This is the bottom of a table-top rice-shaping machine, on which everything else is built. 300 a year.

Positions are (x, y) in mm from the turntable's axis, y to the back.

- Rubber feet on M4 screws: (±50, -8), (±56, 232).
- Circuit board on M3 posts: (-52, 165), (28, 165), (-52, 221), (28, 221).
- Frame wall, M4 screws from below: (±42, 75).
- Plastic parts above, 3.5 mm thread-forming screws from below: table bearing (±13, -3), (±13, 31); front moulding (±71, 0), (±62, 56); side walls (±75, 40), (±75, 160), (±75, 228).
- Room: side walls at x ±81, rear at y 249, and in front a half round of radius 82 about (0, 16).
- Load: 7.7 kg filled, about 19 N a foot.
- Vinegar and wash water may reach it from below.

The plate has to place 24 fixings in one plane and stand vinegar. That suits a flat blank of 304, laser-cut and passivated, with no bend.

It is 1.2 thick. The side walls are screwed along both long edges and stiffen it, and 19 N a foot is little. Such a sheet would hold fewer than two turns of an M4 thread (1.2 / 0.7), so the feet get clinch nuts in 5.4 holes and the board gets clinched posts in 4.2 holes.

Screws that form their thread in the plastic above pass through 4.2 holes, 0.7 larger than the screw, which takes up the mouldings' tolerance. The frame's M4 screws get 4.5.

The outline is 161 wide and ends at y 248.8. Its front is a half round of radius 80.5, which stays 0.5 clear of the side walls and 1.5 clear of the front limit. The rear corners have a radius of 3.

The model, in CadQuery:

```python
"""Floor plate."""

import cadquery as cq

HALF_W = 85
BACK_SEAM_Y = 249
SEAM_GAP = 0.2
PANEL_T = 4
NOSE_Y = 16
TAPPER_HOLE = 4.2
LUG_X = 75
LUG_YS = (40, 160, 228)
BASE_BOSSES = [(s * x, y) for x, y in ((71, 0), (62, 56)) for s in (-1, 1)]
SHEET = 1.2
TAB_X = 42
TAB_Y = 75
FEET = [(s * x, y) for x, y in ((50, -8), (56, 232)) for s in (-1, 1)]
M4_HOLE = 4.5
CLINCH_HOLE = 5.4
STANDOFF_D = 4.2
BLOCK_SCREWS = [(s * 13, y) for y in (-3, 31) for s in (-1, 1)]
BOARD_W = 90
BOARD_D = 66
BOARD_AT = (-12, 193)
BOARD_INSET = 5
BOARD_HOLES = [(i * (BOARD_W / 2 - BOARD_INSET), k * (BOARD_D / 2 - BOARD_INSET)) for i in (-1, 1) for k in (-1, 1)]


def nose_outline(inset, end):
    """The half-round nose and the straight that follows it, seen from above."""
    x = HALF_W - inset
    return (
        cq.Workplane("XY")
        .moveTo(-x, NOSE_Y)
        .threePointArc((0, NOSE_Y - x), (x, NOSE_Y))
        .lineTo(x, end)
        .lineTo(-x, end)
        .close()
    )


BOARD_POSTS = [(BOARD_AT[0] + x, BOARD_AT[1] + y) for x, y in BOARD_HOLES]
TAB_SCREWS = [(s * TAB_X, TAB_Y) for s in (-1, 1)]
LUG_SCREWS = [(s * LUG_X, y) for s in (-1, 1) for y in LUG_YS]

plate = (
    nose_outline(PANEL_T + 0.5, BACK_SEAM_Y - SEAM_GAP)
    .extrude(SHEET)
    .edges("|Z")
    .edges(">Y")
    .fillet(3)
)

result = (
    plate.faces(">Z")
    .workplane(origin=(0, 0, 0))
    .pushPoints(BASE_BOSSES + LUG_SCREWS + BLOCK_SCREWS)
    .hole(TAPPER_HOLE)
    .pushPoints(TAB_SCREWS)
    .hole(M4_HOLE)
    .pushPoints(FEET)
    .hole(CLINCH_HOLE)
    .pushPoints(BOARD_POSTS)
    .hole(STANDOFF_D)
)
```
